Design the 7-inch, three-blade propeller that turns anticlockwise, seen from above, on a load-carrying quadcopter. It must lift 25 N at 21,500 rpm, and about 11 N for minutes on end in hover. It sits on a flat motor face 14 mm across, over an M5 stud that stands 15 mm high, and is clamped by a flanged nut 7 mm high and 11.8 mm across the flange. Near the blades' height, the nearest part of the frame is 92 mm from the axis. Crews break propellers often, outdoors and up to 40 °C, so it should be cheap to replace; 10,000 a year are needed for new aircraft alone.

At full speed each blade, about 2 g with its centre 38 mm out, pulls with some 400 N. That calls for a stiff, creep-resistant plastic, so I mould it in 30% glass-filled nylon. The blades are coned up by 1.8°. The pull on each gram grows with the radius, so its resultant acts some 50 mm out, 43 mm beyond the root, and bends each root down by about 400 × 43 × tan 1.8° = 540 N·mm. That more than cancels the 440 N·mm from 8.3 N of lift some 53 mm beyond the root, and leaves about 100 N·mm downward.

The blade is 18 mm wide at mid span and thins from 3.6 mm near the hub to 0.8 mm at the tip, with a pitch near 100 mm (2π × 57 × tan 15.5°). Its trailing edge is 0.5 mm thick over most of the span, so that the mould fills. A 1 mm fillet eases the root.

The hub is 13.5 mm across and 7 mm high, which leaves the nut its full thread. Three drafted pockets, 5 mm deep, core out its thick spots and disappear under the nut's flange.

CAD program (CadQuery, mm):

```python
"""CCW propeller."""

import math
import cadquery as cq

PROP_D, BLADES, HUB_D, HUB_H, HUB_BORE, CAMBER = 177.8, 3, 13.5, 7, 5.1, 0.07
HUB_DRAFT, HUB_POCKET_D, HUB_POCKET_H = 1, 1.9, 5  # a pocket cores out the hub behind each blade
BLADE_Z, BLADE_CONE, ROOT_R = 3.2, 1.8, 1  # the sections' centroids lie on one straight line, coned so that the blade's own pull cancels the bending by its thrust
TAIL_T, SECTION_POINTS = 0.5, 40
BLADE = [(3, 4.2, 8, 4.1, 2.6), (9, 5.8, 14, 3.6, 1.6), (15, 7.6, 17, 2.7, 0.7), (24, 8.8, 18, 2, TAIL_T), (35, 9.2, 18.5, 1.7, TAIL_T), (46, 9, 17.5, 1.55, TAIL_T),
         (57, 8.3, 15.5, 1.4, TAIL_T), (68, 6.9, 13.5, 1.25, TAIL_T), (79, 4.9, 11.5, 1.05, TAIL_T), (PROP_D / 2 - 0.05, 2.6, 10.5, 0.8, TAIL_T)]
DRAFT = 0.6


def blade_depth(station, across):
    """The aerofoil's thickness: a round nose at across = 1, thickest a third of the chord behind it, and a thin rounded tail at -1."""
    _, half, _, thick, tail = station
    return math.sqrt((1 - across) / 2) * (1.3 * (thick - 0.6 * tail) * (1 + across) + tail * math.tanh(2 * math.sqrt((1 + across) * half / tail)))


def blade_line(station, steps):
    """Points of the camber line, placed so that the section's centroid lies on the stacking line."""
    radius, half, angle, _, _ = station
    camber = lambda u: cq.Vector(0, u, u * math.tan(math.radians(angle)) + CAMBER * (1 - u ** 2)) * half
    strips = {u: blade_depth(station, u) for u in ((2 * k + 1) / SECTION_POINTS - 1 for k in range(SECTION_POINTS))}
    centroid = sum((camber(u) * depth for u, depth in strips.items()), cq.Vector()) / sum(strips.values())
    return [cq.Vector(radius, 0, BLADE_Z + radius * math.tan(math.radians(BLADE_CONE))) + camber(u) - centroid for u in steps]


def blade_section(station):
    turns = [2 * math.pi * k / SECTION_POINTS for k in range(SECTION_POINTS)]
    steps = [-math.cos(turn) for turn in turns]
    points = [point + cq.Vector(0, 0, math.copysign(blade_depth(station, u) / 2, math.sin(turn))) for point, u, turn in zip(blade_line(station, steps), steps, turns)]
    return cq.Wire.assembleEdges([cq.Edge.makeSpline(points, periodic=True, parameters=list(range(SECTION_POINTS + 1)))])


def make_ccw_propeller():
    blade = cq.Solid.makeLoft([blade_section(station) for station in BLADE])
    blades = cq.Workplane().newObject(
        [blade.rotate(cq.Vector(0, 0, 0), cq.Vector(0, 0, 1), 360 * k / BLADES) for k in range(BLADES)]
    )
    hub = cq.Solid.makeCone(HUB_D / 2, HUB_D / 2 - HUB_H * math.tan(math.radians(HUB_DRAFT)), HUB_H)
    bore = cq.Workplane("XY").circle(HUB_BORE / 2).extrude(HUB_H, taper=-DRAFT)
    pockets = (
        cq.Workplane("XY", origin=(0, 0, HUB_H))
        .polarArray((HUB_D + HUB_BORE) / 4, 0, 360, BLADES)
        .circle(HUB_POCKET_D / 2)
        .extrude(-HUB_POCKET_H, taper=HUB_DRAFT)
    )
    return (
        cq.Workplane(obj=hub)
        .rotate((0, 0, 0), (0, 0, 1), 180 / BLADES)
        .union(blades)
        .faces("%CONE")
        .edges("%BSPLINE")
        .fillet(ROOT_R)
        .cut(bore)
        .cut(pockets)
    )


result = make_ccw_propeller()
```
